In a wafer rinse dryer the bowl's rear wall is joined to the bulkhead that carries the motor. Four equal feet make this joint.

- The wall is flat, 6 mm thick and of 316L. Rinse water stands on its other side, so it may not be pierced.
- The bulkhead is aluminium, 12 mm thick, and its front face lies 14 mm behind the wall. It has 9 mm holes on a 230 mm circle. M8 x 25 screws come through them from the rear, with their heads on the bulkhead.
- The feet stay on the bowl when the screws are out.
- The bowl weighs about 16 kg, and a faceplate carries its front half. That leaves 16 x 9.81 / 2 / 4 = 20 N on each foot, besides the screw's pull.
- The wall reaches 90 °C.
- 600 feet are needed a year.

The foot has to fill a 14 mm gap, offer an M8 thread to a screw from behind, and leave the bowl's wall whole. A plain ring does this: 22 mm across, 14 mm long and tapped M8 right through.

The screw passes 12 mm of bulkhead, so 25 - 12 = 13 mm of it sits in the thread and its tip ends 1 mm short of the wall. The next length, 30 mm, would press on the wall before it clamped. The wall itself closes the thread's front end, so no blind hole is needed.

The 20 N of weight decides nothing. The diameter leaves 7 mm of metal round the thread, and a seat of π/4 x (22² - 9²) = 317 mm² on the soft aluminium.

I take 316L, the wall's own steel, and weld the ring to it round its outer edge. It is turned from bar, faced to length and tapped.

The model, in CadQuery:

```python
"""Bowl lug."""

import cadquery as cq

LUG_D = 22
LUG_LONG = 14

bore = 8

result = (
    cq.Workplane("XY")
    .circle(LUG_D / 2)
    .circle(bore / 2)
    .extrude(LUG_LONG)
)
```
